Behind the target of an ion implanter, a graphite cup catches the beam and measures its current. This part closes the chamber wall behind the cup, carries it and cools it. Positions are from the beam's axis, seen from outside.

- The wall has a 126 mm hole, a seal groove of 140 mm mean diameter, and four M8 threads on a 190 mm circle at 45°.
- The cup sits on a ceramic disc, 50 mm across, with a central M8 stud 10 mm long.
- A current feedthrough with an M12 thread seals on the outside, 25 mm right and 22 mm up. Its pin touches the cup beside the ceramic.
- Heat: 1.5 mA × 400 kV = 600 W at most.
- Deionised water at 6 bar comes by hose on G1/8 fittings, one on each side.
- A chamber lid lies 130 mm below the axis.
- Vacuum inside, air outside.
- Yearly need: 12.

One plate can be lid, cup holder and cooler if the water runs inside it. It is a disc of 6061, 215 mm across and 20 mm thick, turned and then drilled. Aluminium carries the 600 W from the ceramic to the water and can stand bare in vacuum.

The water way is a straight 8 mm hole from edge to edge. It passes under the ceramic, 6 mm below the face, and lies 14 mm off centre, which leaves 6 mm of metal beside the M8 thread. That thread is blind, 13 mm deep, so it opens no path for air.

The ports set the thickness, not the pressure. Air bends the plate with only 1.24 × 0.101 × 70²/20² = 1.5 MPa, but a G1/8 thread needs metal round it and keeps 5 mm above and below. Each port has a 15 mm spot face, since a fitting cannot seal on the round edge. At 215 mm the rim leaves 8 mm outside the screw holes.

The model, in FreeCAD:

```python
"""Beam stop base."""

import math
import FreeCAD as App
import Part
from FreeCAD import Vector


def at_angle(radius, angle, at=(0, 0)):
    return (at[0] + radius * math.cos(math.radians(angle)), at[1] + radius * math.sin(math.radians(angle)))


def circle(diameter, count, at=(0, 0), start=None):
    """A bolt circle; it straddles the +x axis unless start is given."""
    return [at_angle(diameter / 2, (180 / count if start is None else start) + k * 360 / count, at) for k in range(count)]


CLEAR = {3: 3.4, 4: 4.5, 5: 5.5, 6: 6.6, 8: 9, 10: 11, 12: 13.5, 16: 17.5, 20: 22}
G1_8 = 9.73
STOP_HOLES = circle(190, 4)
STOP_BASE = (215, 20)
STOP_CONTACT = (25, 22)
STOP_PORT = 104
STOP_WAY = (-14, STOP_BASE[1] / 2)


def water_way(at, half):
    """A way drilled along x, with a spot-faced port G1/8 in each end."""
    y, z = at
    tools = [Part.makeCylinder(8 / 2, 2 * half, Vector(-half, y, z), Vector(1, 0, 0))]
    for side in (-1, 1):
        out = Vector(side, 0, 0)
        tools.append(Part.makeCylinder(G1_8 / 2, 12, Vector(side * (half - 12), y, z), out))
        tools.append(Part.makeCylinder(15 / 2, 30, Vector(side * half, y, z), out))
    return tools


def make_beam_stop_base():
    wide, thick = STOP_BASE
    base = Part.makeCylinder(wide / 2, thick)
    tools = [Part.makeCylinder(CLEAR[8] / 2, thick, Vector(x, y, 0)) for x, y in STOP_HOLES]
    tools += water_way(STOP_WAY, STOP_PORT)
    tools.append(Part.makeCylinder(8 / 2, 13))
    tools.append(Part.makeCylinder(12 / 2, thick, Vector(*STOP_CONTACT, 0)))
    for tool in tools:
        base = base.cut(tool)
    return base.removeSplitter()


result = make_beam_stop_base()
Part.show(result)
```
